- Moves the slide carriage of a microscope stage sideways when a small knob is turned.
- Datum: the pinion's upright axis is x = y = 0, with the carriage at its zero position; z = 0 is the seat on the carriage.
- Pinion: 28 teeth, module 0.4, 20° pressure angle, brass, occupying z 0.2 to 2.2.
- Carriage travel along y: -21 to +39 mm.
- Seat: a recess whose back wall is at x -11.2. M2 threads at x -8.65, y -36.5 and +5.
- A flat plate lies across the top at z 4, so nothing may stand above that.
- Load: 36 N along y, from fingertips forcing the knob at its stop.
- Indoors, visible from above, touched by immersion oil now and then.
- 20,000 a year.

The pinion's pitch radius is 5.6 mm, so tooth tips at x -5.2 and the recess wall at -11.2 make the rack 6 mm wide. It fills the 4 mm between its seat and the plate above.

Drawn brass C360 is sawn to length, milled with a rack cutter and drilled, then nickel plated because it shows and meets oil. Only 2 mm of tooth height is in contact, so 36 N gives 36 / (2 x 0.4 x 0.48) = 94 MPa, within what drawn brass bears.

Over the 60 mm of travel the pinion meets the rack from y -39 to +21. Fifty-four tooth gaps make it 67.9 mm long, which leaves at least 3.5 mm beyond the contact at each end.

Two M2 screws with countersunk heads lie flush under the plate. Their heads, 4.5 mm across, fit in the 5.1 mm between the back edge and the tooth roots, with 0.3 mm on either side.

The part in CadQuery (millimetres):

```python
"""Cross rack, drawn where it sits in the microscope: the brief's datum is at x -34.9, y 48.5, z 144.3 here."""

from math import pi, radians, tan
import cadquery as cq

MODULE, BACKLASH = 0.4, 0.04  # all gears and racks
GROOVE_X = -46.5
GROOVE_WIDE = 13
DRIVE_Y = 48.5
CROSS_PITCH_X = GROOVE_X + GROOVE_WIDE / 2 - 0.5
CROSS_RACK_SCREWS = (12, 53.5)
HOLDER_LOW = 148.3


def slope(angle):
    return tan(radians(angle))


def rack_gaps(x, y, first, last):
    """Outline points of gaps number first to last of a rack along y; gap 0 lies at (x, y), on the pitch line."""
    half = lambda h: pi * MODULE / 4 + BACKLASH / 2 + h * slope(20)
    low, high = -1.25 * MODULE, MODULE
    points = []
    for k in range(first, last + 1):
        middle = y + k * pi * MODULE
        points += [
            (x + high, middle - half(high)),
            (x + low, middle - half(low)),
            (x + low, middle + half(low)),
            (x + high, middle + half(high)),
        ]
    return points


CROSS_RACK_LOW, CROSS_RACK_BACK = HOLDER_LOW - 4, CROSS_PITCH_X + MODULE - 6
CROSS_RACK_ENDS = (DRIVE_Y - 34.5 * pi * MODULE, DRIVE_Y + 19.5 * pi * MODULE)
CROSS_RACK_HOLES = [(CROSS_RACK_BACK + 2.55, y) for y in CROSS_RACK_SCREWS]

rack = (
    cq.Workplane("XY", origin=(0, 0, CROSS_RACK_LOW))
    .polyline(
        [
            (CROSS_RACK_BACK, CROSS_RACK_ENDS[0]),
            (CROSS_PITCH_X + MODULE, CROSS_RACK_ENDS[0]),
            *rack_gaps(CROSS_PITCH_X, DRIVE_Y, -34, 19),
            (CROSS_PITCH_X + MODULE, CROSS_RACK_ENDS[1]),
            (CROSS_RACK_BACK, CROSS_RACK_ENDS[1]),
        ]
    )
    .close()
    .extrude(HOLDER_LOW - CROSS_RACK_LOW)
)

# Clearance holes for ISO 10642 countersunk screws
rack = (
    rack.faces(">Z")
    .workplane(origin=(0, 0, HOLDER_LOW))
    .pushPoints(CROSS_RACK_HOLES)
    .cskHole(2.4, 2.24 * 2, 90)
)

result = rack
```
